We need the moving upright tail surface for a slow model aircraft, 50 a year. It swings 30 degrees each way at up to 10 m/s.

Measure from the hinge line, at the height of the boom's axis. The fin ahead is 4 mm thick, and its edge stands 1 mm ahead of the line from 6 to 134 mm up. Above that it stands 30 mm ahead, up to 160 mm. The hinge is tape on the right-hand faces.

A lever is glued on at the right face, 20 mm up, by two 2.6 mm pegs that pass through, 14.5 and 23.5 mm aft of the line.

Below, the elevator swings up. Its upper face then starts about 1.3 mm under the datum and rises aft at 20 degrees, to a point 68 mm aft. Nothing may touch it. The surface should look like part of a bird's tail, be light, and need little force.

This is a flat plate in rigid foam, laser cut from 4 mm sheet so that its right face lies level with the fin's for the tape.

With the hinge on the right face, the left front corner swings forward into the fin when the rudder goes left. I bevel that edge by 30 degrees, the full throw, and leave a 0.5 mm land at the tape. The bevel is cut after the outline and runs out just below the balance.

At the top a horn 24 mm high reaches 28 mm ahead of the hinge. Air on it helps the turn and takes a little load off the servo.

The lower edge starts 6 mm up and climbs to 38 mm at the back. Where the raised elevator ends, 68 mm aft, that leaves between 4 and 5 mm. The rear corners have radii of 20, 40 and 30 mm for a feather-like outline. Two 3 mm holes take the lever's pegs, with room for glue.

CAD program (CadQuery, mm):

```python
"""Rudder, lying on its taped right face. The origin is on the hinge line at the height of the boom's axis; x points up the aircraft, y forward and z to the left."""

import math
import cadquery as cq

FIN_T = 4
HINGE_GAP = 2
BEVEL_ANGLE, BEVEL_LAND = 30, 0.5  # on the leading edges of elevator and rudder
FIN_TOP = 160
BALANCE_LENGTH, BALANCE_HEIGHT = 28, 24  # the rudder's horn balance
RUDDER_FOOT = 6
RUDDER_CORNERS = ((56, FIN_TOP, 30), (97, 112, 40), (98, 38, 20))  # aft of the hinge, height, radius
RUDDER_HORN_Z = 20
HORN_BASE_AFT = 19
HORN_PEGS = 9
PEG_HOLE = 3


def tan(degrees):
    return math.tan(math.radians(degrees))


def round_corner(body, x, y, radius):
    return body.edges(cq.selectors.NearestToPointSelector((x, y, FIN_T / 2))).fillet(radius)


def bevel(x0, x1, thickness):
    """What is cut off the leading edge of a control surface."""
    rise = thickness - BEVEL_LAND
    return (
        cq.Workplane("YZ", origin=(x0, 0, 0))
        .polyline([(-HINGE_GAP / 2, BEVEL_LAND), (-HINGE_GAP / 2, thickness), (-HINGE_GAP / 2 - rise * tan(BEVEL_ANGLE), thickness)])
        .close()
        .extrude(x1 - x0)
    )


def peg_holes(x):
    return [(x, -HORN_BASE_AFT + way * HORN_PEGS / 2) for way in (1, -1)]


BALANCE_FOOT = FIN_TOP - BALANCE_HEIGHT
BEVEL_END, BEVEL_Y = BALANCE_FOOT - 2, BEVEL_LAND * tan(BEVEL_ANGLE) - HINGE_GAP / 2  # where the bevel's slope meets the taped face

outline = [
    (RUDDER_FOOT, -HINGE_GAP / 2),
    *[(z, -aft) for aft, z, _ in RUDDER_CORNERS[::-1]],
    (FIN_TOP, BALANCE_LENGTH),
    (BALANCE_FOOT, BALANCE_LENGTH),
    (BALANCE_FOOT, -HINGE_GAP / 2),
]
part = cq.Workplane("XY").polyline(outline).close().extrude(FIN_T)
for aft, z, radius in RUDDER_CORNERS:
    part = round_corner(part, z, -aft, radius)

pegs = cq.Workplane("XY").pushPoints(peg_holes(RUDDER_HORN_Z)).circle(PEG_HOLE / 2).extrude(FIN_T)
part = part.cut(pegs)

part = part.cut(bevel(0, BEVEL_END, FIN_T))
# the bevel runs out short of the balance
run_out = cq.Solid.makeCone(0, FIN_T * tan(BEVEL_ANGLE), FIN_T, cq.Vector(BEVEL_END, BEVEL_Y, 0))
part = part.cut(cq.Workplane(obj=run_out))

result = part
```
